This sheet is stacked 150 high to make the core of a servo motor's rotor, 4.5 million sheets a year. It sits on a 16.03 mm shaft with a keyway 4 mm wide whose floor is 6.6 mm from the axis, and carries two rows of eight magnets, each with a flat back 8.4 mm wide lying 11.62 mm from the axis; one row must stand 7.5 degrees round from the other. The rotor turns at 6,000 rpm and passes 5 N m at peak.

Flat-backed magnets ask for an octagon. Its flats are 11.6 mm from the axis, which leaves 0.02 mm for glue. At peak the glue carries 5 / (0.0116 x 16) = 27 N a magnet, only 0.12 MPa.

Small ribs, 0.9 mm wide, stand on the corners out to 13.1 mm and place each magnet with about 0.1 mm to spare at its foot, so no jig is needed for the angle.

The two rows could need two different sheets. Instead the octagon is turned 3.75 degrees from the key. Half the sheets go on turned over, and the rows come out 7.5 degrees apart from one die.

The bore is 16 mm, a 0.03 mm press, with a key 3.9 mm wide that reaches in to 6.8 mm and clears the keyway's floor by 0.2 mm. The 3.6 mm of iron behind a magnet carries about 1.2 T. Bore and outline are stamped together from 0.35 mm M270-35A, so they are concentric.

The part in CadQuery (millimetres):

```python
"""Rotor lamination. The poles stand half the shift off the key, so the sheets of the front row are the same ones turned over."""

import math

import cadquery as cq

SHEET_T = 0.35
POLES, ROW_SHIFT = 8, 7.5
ROTOR_BORE, ROTOR_FLAT, RIB_W, RIB_TIP = 16, 11.6, 0.9, 13.1
KEY_W = 3.9
KEY_H = 1.2


def rotor_sheet_bore():
    """The bore with its key."""
    key = (
        cq.Workplane("XY")
        .center(ROTOR_BORE / 2, 0)
        .rect(2 * KEY_H, KEY_W)
        .extrude(SHEET_T)
        .edges("|Z")
        .fillet(0.3)
    )
    return cq.Workplane("XY").circle(ROTOR_BORE / 2).extrude(SHEET_T).cut(key)


first_rib = (360 / POLES + ROW_SHIFT) / 2
sheet = (
    cq.Workplane("XY")
    .polygon(POLES, 2 * ROTOR_FLAT / math.cos(math.pi / POLES))
    .extrude(SHEET_T)
    .rotate((0, 0, 0), (0, 0, 1), first_rib)
)

# ribs that place the magnets
rib = cq.Workplane("XY").rect(2, RIB_W).extrude(SHEET_T).edges("|Z").fillet(0.2)
ribs = (
    cq.Workplane("XY")
    .polarArray(RIB_TIP - 1, first_rib, 360, POLES)
    .eachpoint(lambda loc: rib.val().moved(loc))
)

result = sheet.union(ribs).cut(rotor_sheet_bore())
```
